Gear needed for a small hovering toy: it takes the motor's speed down 7 to 1 and turns the rotor shaft at about 5,200 rpm.

Datum: the gear's underside on the shaft axis, z up. The nylon pinion has 7 teeth of module 0.3, 20° pressure angle and a profile shift of +0.45; it is topped to a tip diameter of 2.85 mm, and its root diameter is 1.59 mm. Its axis is parallel, 8.4 mm away, and its teeth run from z −0.8 to 2.7. Damp and bearing play can open the centres by about 0.1 mm. The shaft is Ø1.5 with a flat, 1.1 mm across, up to z 3.5, where it has a shoulder; it will be staked underneath. A bush flange, Ø3.3, begins at z 3.65 and takes the rotor's lift, 0.18 N, from this part. The helmet wall comes within 8.6 mm of the axis, and two posts of the mast frame, one on each side of the pinion, within 7.97 mm.

Torque is 2.5 mN m, 6 when blocked. Two per toy make 400,000 a year.

Seven to one gives 49 teeth, and a shift of −0.45 keeps the centres at 8.4 mm. The teeth are long, with an addendum of 1.15 modules, so they still overlap when the centres open. The tip diameter is 15.1 mm, about 1 mm clear of the helmet wall and 0.4 mm clear of the frame's posts.

A blocked rotor puts 6 / 7.35 = 0.8 N on the teeth, so a 1.2 mm face is enough. Acetal runs well against the nylon pinion. Injection moulding with teeth, hub and bore in the same mould half keeps them concentric.

The web is 0.8 mm with six 3.2 mm holes to save weight. The hub is 3.2 mm across and 3.5 mm long; its top face carries the lift into the bush flange. The bore copies the shaft and its flat with 0.04 mm of play.

CAD program (CadQuery, mm):

```python
"""Wheel."""

from math import acos, cos, pi, radians, sin, sqrt, tan
import cadquery as cq

SHAFT_D, SHAFT_FLAT = 1.5, 1.1
WHEEL_PLAY = 0.04
MODULE = 0.3
WHEEL_TEETH = 49
PROFILE_SHIFT = 0.45
BACKLASH = 0.08
WHEEL_ADDENDUM = 1.15  # modules; long teeth keep the mesh as damp and the bushes' play open the centres
WHEEL_FACE = 1.2
WHEEL_WEB = 0.8
WHEEL_HUB_D = 3.2
WHEEL_HUB_L = 3.5
WHEEL_HOLES, WHEEL_HOLES_R, WHEEL_HOLE_D = 6, 4.1, 3.2


def flatted(diameter, across):
    """A round section with one flat toward +y."""
    y = across - diameter / 2
    x = sqrt((diameter / 2) ** 2 - y**2)
    return cq.Workplane("XY").moveTo(-x, y).threePointArc((0, -diameter / 2), (x, y)).close()


def gear_outline(teeth, shift, addendum):
    """Involute teeth of 20 degrees, the first on +x."""
    pressure = radians(20)
    pitch = MODULE * teeth / 2
    base, root, tip = pitch * cos(pressure), pitch + MODULE * (shift - 1.3), pitch + MODULE * (shift + addendum)
    thick = MODULE * (pi / 2 + 2 * shift * tan(pressure)) - BACKLASH / 2

    def flank(radius, way, k):
        roll = acos(min(base / radius, 1))
        angle = 2 * pi * k / teeth + way * (thick / (2 * pitch) + tan(pressure) - pressure - tan(roll) + roll)
        return (radius * cos(angle), radius * sin(angle))

    middle = (root + tip) / 2
    outline = cq.Workplane("XY").moveTo(*flank(root, -1, 0))
    for k in range(teeth):
        if k > 0:
            outline = outline.lineTo(*flank(root, -1, k))
        outline = (
            outline.threePointArc(flank(middle, -1, k), flank(tip, -1, k))
            .lineTo(*flank(tip, 1, k))
            .threePointArc(flank(middle, 1, k), flank(root, 1, k))
        )
    return outline.close()


wheel = gear_outline(WHEEL_TEETH, -PROFILE_SHIFT, WHEEL_ADDENDUM).extrude(WHEEL_FACE)
wheel = wheel.cut(
    cq.Workplane("XY").workplane(offset=WHEEL_WEB).circle(MODULE * WHEEL_TEETH / 2 - 1.3).extrude(WHEEL_FACE)
)
wheel = wheel.union(cq.Workplane("XY").circle(WHEEL_HUB_D / 2).extrude(WHEEL_HUB_L))
wheel = (
    wheel.edges("%CIRCLE")
    .filter(lambda e: abs(e.Center().z - WHEEL_WEB) < 0.01)
    .fillet(0.25)
)
wheel = wheel.cut(
    cq.Workplane("XY")
    .polarArray(WHEEL_HOLES_R, 180 / WHEEL_HOLES, 360, WHEEL_HOLES)
    .circle(WHEEL_HOLE_D / 2)
    .extrude(WHEEL_FACE)
)
wheel = wheel.cut(flatted(SHAFT_D + WHEEL_PLAY, SHAFT_FLAT + WHEEL_PLAY).extrude(WHEEL_HUB_L))
bore_edges = wheel.faces(">Z").val().innerWires()[0].Edges()
wheel = wheel.newObject(bore_edges).chamfer(0.15)

result = wheel
```
